1,200 a year: a captive screw that draws a clamp in and pushes it out again. Measure from the underside of its head.

The head pulls on a wall 2.5 mm thick with a 5.5 mm bore, and lies in a counterbore 10 mm wide and 4 mm deep. Behind the wall a DIN 6799 ring of size 4, 0.7 mm thick, makes the clamp follow outwards. The screw runs in a fixed M4 thread 6 mm long. With the clamp fully in, that thread starts 6 mm from the head, with 11 mm free behind it. With the clamp fully out, it ends at 18 mm, where two thin M4 nuts, each 2 mm thick, must stop it.

Users turn it with a 2.5 mm hex key at 0.5 N m, which gives 580 N of pull. It is greased at assembly and wiped with ethanol.

No stock screw has both a ring groove and this length, so it is turned from 303 stainless bar, which cuts freely and resists the wiping.

The ring needs a 4 mm groove. Cut into an M4 thread it would leave nothing for the ring to hold on, so the shank starts as a 5 mm neck. The groove's floor is then also thicker than the thread's core. The groove begins 2.75 mm under the head, which leaves the wall 0.25 mm of play. The neck ends at 4.7 mm, before the fixed thread can reach it.

Two nuts behind the 18 mm mark, plus a 0.5 mm chamfer, put the tip at 22.5 mm. With the clamp fully in, that is 10.5 mm behind the thread and fits the room.

The head is 9 mm wide and 3 mm high, so it sits 1 mm below the counterbore's rim. Its socket is 2.5 mm deep, with 0.3 mm below for broaching chips.

The part in CadQuery (millimetres):

```python
"""Anchor screw."""

import math

import cadquery as cq

M4 = 4
CUT_DEPTH = 14.5
LUG_T = 6
PAST_FLUSH = 1.5
CBORE_DEPTH = 4
THRUST_T = 2.5
HEAD_D, HEAD_H, HEAD_CHAMFER, KEY_AF = 9, 3, 0.3, 2.5  # for an ISO 2936 key
SOCKET_AF, SOCKET_DEPTH, SOCKET_MOUTH, CHIP_ROOM = KEY_AF + 0.05, 2.5, 3.1, 0.3
CLIP_GROOVE_D = 4
CLIP_GROOVE_W = 0.75
COLLAR_Z = -THRUST_T - 0.25
NECK_D, NECK_Z = 5, COLLAR_Z - CLIP_GROOVE_W - 1.2  # a neck, so that the groove is thicker than the thread's core
NUT_T = 2
STOP_Z = CBORE_DEPTH - CUT_DEPTH - LUG_T - PAST_FLUSH
TIP_CHAMFER = 0.5  # the outer nut is set flush with it
TIP_Z = STOP_Z - 2 * NUT_T - TIP_CHAMFER
SCREW_PROFILE = [(M4 / 2 - TIP_CHAMFER, TIP_Z), (M4 / 2, TIP_Z + TIP_CHAMFER), (M4 / 2, NECK_Z), (NECK_D / 2, NECK_Z), (NECK_D / 2, 0),
                 (HEAD_D / 2, 0), (HEAD_D / 2, HEAD_H - HEAD_CHAMFER), (HEAD_D / 2 - HEAD_CHAMFER, HEAD_H)]

clip_groove = (
    cq.Workplane("XY", origin=(0, 0, COLLAR_Z))
    .circle(NECK_D)
    .circle(CLIP_GROOVE_D / 2)
    .extrude(-CLIP_GROOVE_W)
)

socket = (
    cq.Workplane("XY", origin=(0, 0, HEAD_H))
    .polygon(6, SOCKET_AF / math.cos(math.pi / 6))
    .extrude(-SOCKET_DEPTH)
)

screw = (
    cq.Workplane("XZ")
    .polyline([(0, TIP_Z), *SCREW_PROFILE, (0, HEAD_H)])
    .close()
    .revolve(360, (0, 0, 0), (0, 1, 0))
    .cut(clip_groove)
    .faces(">Z")
    .workplane(origin=(0, 0, HEAD_H))
    .cskHole(SOCKET_AF, SOCKET_MOUTH, 90, depth=SOCKET_DEPTH + CHIP_ROOM)
    .cut(socket)
)

result = screw
```
